This is the lower crossbar of a field rig's portal. Measured from its middle, a 50 mm square leg crosses its trailing face at 575 mm on each side, held by one M8 bolt tightened to 15 N m. A control cabinet hangs on the same face from two M6 studs at ±170 mm, and a brake resistor with a 40 mm wide foot sits on the leading face on two M4 screws at ±75 mm and sheds its heat into the beam.

Two 50 mm wide rails rest on top at ±525 mm and can each press down with 3 kN, while each stud carries 125 N. It works outdoors in mud and rain, and two are needed a year.

The rails load the beam most: 3 kN, 50 mm inside each leg bolt, makes 150 N m. The studs add 125 N × 405 mm = 51 N m. A 50 × 50 × 3 tube has a section modulus of about 8,340 mm³, so the stress is 24 MPa. The bolt and stud holes lie at mid-height, where bending hardly matters.

6063-T6 needs no paint outdoors and conducts the resistor's heat away. The tube is sawn to 1,200 mm, flush with the legs' outer faces, and drilled in a jig.

Tightening would squeeze a hollow section. The trailing wall therefore has plain 9 and 6.6 mm holes, while the leading wall is opened to 14.2 and 12.2 mm. Sleeves pass through there and stand on the inside of the clamped wall. The resistor's two 6 mm holes are countersunk for flush rivet nuts, so its foot lies flat on the tube.

CAD program (OpenSCAD, mm):

```openscad
// Lower beam.

$fn = 96;

TUBE = 50;
TUBE_R = 2;
WALL = 3;
HALF = TUBE / 2;
WIDTH = 1200;  // over the legs
LEG_X = WIDTH / 2 - HALF;
CLEAR = [[6, 6.6], [8, 9]];  // ISO 273, medium
SLEEVE_D = [[6, 12], [8, 14]];
SLEEVE_PLAY = 0.2;
RIVET_NUT_HOLE = 6;
RIVET_NUT_HEAD = 7;
CAB_SCREW_X = 170;
RESISTOR_FIX = 75;
EPS = 0.01;

// The place on the wall that looks along y (face = 1) or -y (face = -1), with z into the tube.
module on_wall(x, face)
    translate([x, face * HALF, 0])
        rotate([face * 90, 0, 0])
            children();

// A hole in one wall.
module one_wall(x, face, d)
    on_wall(x, face)
        translate([0, 0, -EPS])
            cylinder(d = d, h = WALL + 2 * EPS);

// A bolt's hole in the wall that is clamped, and its sleeve's in the other.
module sleeved(size, x, face) {
    one_wall(x, face, lookup(size, CLEAR));
    one_wall(x, -face, lookup(size, SLEEVE_D) + SLEEVE_PLAY);
}

// A rivet nut's hole, with a 90 degree countersink for its head.
module nutted(x, face) {
    one_wall(x, face, RIVET_NUT_HOLE);
    on_wall(x, face)
        translate([0, 0, -EPS])
            cylinder(r1 = RIVET_NUT_HEAD / 2 + EPS, r2 = 0, h = RIVET_NUT_HEAD / 2 + EPS);
}

module tube(length)
    rotate([90, 0, 90])
        linear_extrude(length, center = true)
            difference() {
                offset(r = TUBE_R)
                    square(TUBE - 2 * TUBE_R, center = true);
                square(TUBE - 2 * WALL, center = true);
            }

difference() {
    tube(WIDTH);
    for (s = [-1, 1]) {
        sleeved(8, s * LEG_X, -1);
        sleeved(6, s * CAB_SCREW_X, -1);
        nutted(s * RESISTOR_FIX, 1);
    }
}
```
